An air cylinder tilts about 16 degrees at every stroke, hung between two steel cheeks by one journal on each side. Measured from the cylinder's axis, its head has a flat-bottomed seat at 11 mm, 9.65 mm across, with an M4 thread 7 mm deep below it. The cheek lies from 19.5 to 22 mm and has a 9.8 mm hole. The journal must go in from outside once the cylinder is in place, and let it float 0.6 mm sideways but no further. The cylinder's 188 N is shared by the two sides. With 40 fixtures built a year, 80 are needed, for indoor use at 300 cycles a day.

Since it goes in from outside, the journal is a sleeve with a flange at its outer end, held by an M4 x 12 cap screw down its middle. Phosphor bronze runs well in the steel cheek, and the pressure is low: 94 N / (9.6 x 2.5) = 3.9 MPa.

The outside is 9.6 mm, which seats closely in the head and has 0.2 mm of play in the cheek. The journal is 11.6 mm long, so the flange starts 22.6 mm from the axis, 0.6 mm clear of the cheek. The flange is 10.8 mm across and cannot pass the hole.

The screw head sinks into an 8 mm counterbore whose floor is 6.5 mm up, so 5.5 mm of thread engages. That leaves a wall of only 0.8 mm round the head, acceptable at this load. Journal, shoulder and bore are turned in one chucking, which keeps them concentric.

CAD program (CadQuery, mm):

```python
"""Trunnion sleeve. z runs outward from its inner end, which sits in the head 11 mm from the cylinder's axis."""

import cadquery as cq

CLEARANCE = {3: 3.4, 4: 4.5, 5: 5.5}
EDGE = 0.3
RISER = (31, 44, 22)
BRACKET_OUT = RISER[1] / 2
SLEEVE_D = 9.6
SLEEVE_SEAT = 11
SLEEVE_FLANGE = 10.8
SLEEVE_FLANGE_T = 0.9
SLEEVE_SINK, SLEEVE_FLOOR = 8, 6.5  # DIN 974-1 counterbore for an M4 cap screw
TRUNNION_FLOAT = 0.6
SLEEVE_L = BRACKET_OUT + TRUNNION_FLOAT - SLEEVE_SEAT

SLEEVE_TOP = SLEEVE_L + SLEEVE_FLANGE_T

sleeve = (
    cq.Workplane("XY")
    .circle(SLEEVE_D / 2)
    .extrude(SLEEVE_L)
    .faces("<Z")
    .edges()
    .chamfer(EDGE)
    .union(cq.Workplane("XY", origin=(0, 0, SLEEVE_L)).circle(SLEEVE_FLANGE / 2).extrude(SLEEVE_FLANGE_T))
    .faces(">Z")
    .workplane(origin=(0, 0, SLEEVE_TOP))
    .cboreHole(CLEARANCE[4], SLEEVE_SINK, SLEEVE_TOP - SLEEVE_FLOOR)
)

result = sleeve
```
